We need a cover for the top of a robot joint, over live 48 V electronics. Datum: the joint's axis, at the height of the housing's front rim.

The rim is an oval: R94 in front, 34 straight, R94 behind. It is level down to 35 in front of the axis, then falls 22° to the rear. A foam seal on it is 1 thick when squeezed. Four posts with M4 threads end 43 above the datum, at x = 39 and x = -73, 67.5 to either side.

The electronics reach up to 31. An 80 x 80 x 10 fan must hang over them, 17 behind the axis, with a filter guard of the same size outside. Both have holes on a 71.5 square. The air needs a way out near the rim. There's cardboard dust about. 400 a year.

Live parts call for a flame-retardant plastic, so it is ABS V0. At 400 a year a mould pays only if it is simple, and everything here is shaped to come out along the joint's axis. The sides have 1° of draft, the wells and fan opening taper, and no slides are needed.

Walls are 3 thick. The roof's top lies at 52, so a fan under it spans 39 to 49 and clears the electronics by 8. Its opening is 74 across, with four 4.5 holes for the screws that hold both fan and guard.

Pads rest on the four posts. The M4 heads sit in wells, 2 below the roof. The lower edge follows the rim, 1 above it, for the seal.

Air leaves by three notches in one side of the rear rim, each about 18 wide and 8 high. They are tapered teeth on the mould's core, and a filter strip can be stuck behind them.

The part in FreeCAD (millimetres):

```python
"""Large cap. Its z = 0 is the joint's output face, so the brief's datum, the front rim, lies at z = 228; +x is the front."""

import FreeCAD as App
import Part
from FreeCAD import Vector
from math import cos, radians, sin, tan

SEAM_SLOPE = 22
SEAM_KINK = 0.37
RUN_GAP = 1
FAN_W = 80
FAN_HOLES = 71.5
SEAM_GAP = 1
VENT_ANGLES = (135, 150, 165)
VENT_W = 18
VENT_H = 9

r = 94
bulge = 34
rim = 228
top = 280
cap_edge = 16
cap_wall = 3
shelf_t = 11
pillar_r = 78
pillar_angle = 60
pillar_m = 4
pillar_l = 145
disc = 16
roller_w = 22
cup_l = 41
spline_w = 22
flange_t = 7

# The heights of the joint's stack above the output face
z_roller = disc + RUN_GAP
z_case = z_roller + roller_w
z_hub = z_case + 1
z_spline = z_hub + cup_l
z_plate = z_spline + spline_w
z_motor = z_plate + 5
z_shelf = z_motor + flange_t
z_heads = z_shelf + shelf_t
z_pillar = z_heads + pillar_l
kink = SEAM_KINK * r

CLEAR = {3: 3.4, 4: 4.5, 5: 5.5, 6: 6.6, 8: 9, 10: 11, 12: 13.5, 14: 15.5, 16: 17.5, 20: 22}
HEAD = {3: 5.5, 4: 7, 5: 8.5, 6: 10, 8: 13, 10: 16, 12: 18, 14: 21, 16: 24}
UP = Vector(0, 0, 1)


def polar(radius, angle):
    return (radius * cos(radians(angle)), radius * sin(radians(angle)))


def grid_of(across, along):
    return [(x * across / 2, y * along / 2) for x in (-1, 1) for y in (-1, 1)]


def seam_z(x):
    return rim - max(kink - x, 0) * tan(radians(SEAM_SLOPE))


def beyond_seam(lift=0, reach=200):
    """All that lies below the seam between housing and cap, or a copy of it that much higher."""
    line = [(x, seam_z(x) + lift) for x in (-reach, kink, reach)]
    outline = [*line, (reach, rim - reach), (-reach, rim - reach), line[0]]
    wire = Part.makePolygon([Vector(x, -reach, z) for x, z in outline])
    return Part.Face(wire).extrude(Vector(0, 2 * reach, 0))


def pillar_places():
    front, side = polar(pillar_r, pillar_angle)
    return [(x, y) for x in (front, -front - bulge) for y in (-side, side)]


CAP_DRAFT = 1


def cap_body(wall=0):
    """The cap's outside, or with a wall its inside, before it is cut at the seam."""
    low = seam_z(-r - bulge) - 4
    high = top - wall
    proud = (rim - low) * tan(radians(CAP_DRAFT)) / 2
    r_low = r - wall + proud
    r_high = r_low - (high - low) * tan(radians(CAP_DRAFT))

    # Round in front, drawn out at the rear for the cables
    half = Part.makeCone(r_low, r_high, high - low, Vector(0, 0, low), UP, 180)
    front = half.rotated(Vector(0, 0, 0), UP, -90)
    rear = half.rotated(Vector(0, 0, 0), UP, 90).translated(Vector(-bulge, 0, 0))
    section = Part.makePolygon([
        Vector(-bulge, -r_low, low),
        Vector(-bulge, r_low, low),
        Vector(-bulge, r_high, high),
        Vector(-bulge, -r_high, high),
        Vector(-bulge, -r_low, low),
    ])
    middle = Part.Face(section).extrude(Vector(bulge, 0, 0))
    body = front.multiFuse([middle, rear]).removeSplitter()

    top_edges = [e for e in body.Edges if e.CenterOfMass.z > high - 0.01]
    return body.makeFillet(cap_edge - wall, top_edges)


def cap_bosses():
    """Pads under the screw wells, which rest on the pillars."""
    pad_r = HEAD[pillar_m] / 2 + 0.5 + 0.7 * cap_wall
    limit = cap_body(cap_wall / 2)
    pads = [Part.makeCone(pad_r, pad_r + 0.3, top - 1 - z_pillar, Vector(x, y, z_pillar)) for x, y in pillar_places()]
    return [pad.common(limit) for pad in pads]


def cap_openings():
    """Screw wells, and the fan's opening and screw holes."""
    hole, well, floor = CLEAR[pillar_m] / 2, HEAD[pillar_m] / 2 + 0.4, z_pillar + cap_wall
    cuts = []
    for x, y in pillar_places():
        cuts.append(Part.makeCone(hole, hole + 0.05, cap_wall, Vector(x, y, z_pillar)))
        cuts.append(Part.makeCone(well, well + 0.2, top + 1 - floor, Vector(x, y, floor)))
    for (x, y), d in [((0, 0), FAN_W - 6), *[(p, 4.5) for p in grid_of(FAN_HOLES, FAN_HOLES)]]:
        cuts.append(Part.makeCone(d / 2, d / 2 + 0.1, cap_wall + 1, Vector(x - bulge / 2, y, top - cap_wall)))
    return cuts


def cap_vents():
    """Notches in the rim of the cap that carries a fan; each is a tooth on the mould's core, which leans over 5 degrees on all sides."""
    notches = []
    for angle in VENT_ANGLES:
        x, y = polar(r, angle)
        floor = App.Placement(Vector(x - bulge, y, seam_z(x - bulge) - 6), App.Rotation(UP, angle))
        sections = []
        for z, deep, w in ((0, 14, VENT_W + 2), (VENT_H + 6, 10, VENT_W - 1)):
            corners = [(-deep / 2, -w / 2), (deep / 2, -w / 2), (deep / 2, w / 2), (-deep / 2, w / 2), (-deep / 2, -w / 2)]
            sections.append(Part.makePolygon([floor.multVec(Vector(u, v, z)) for u, v in corners]))
        notches.append(Part.makeLoft(sections, True))
    return notches


piece = cap_body().cut(cap_body(cap_wall))
piece = piece.cut(beyond_seam(SEAM_GAP))
piece = piece.multiFuse(cap_bosses()).removeSplitter()
piece = piece.cut(cap_openings() + cap_vents())

result = piece.removeSplitter()
Part.show(result)
```
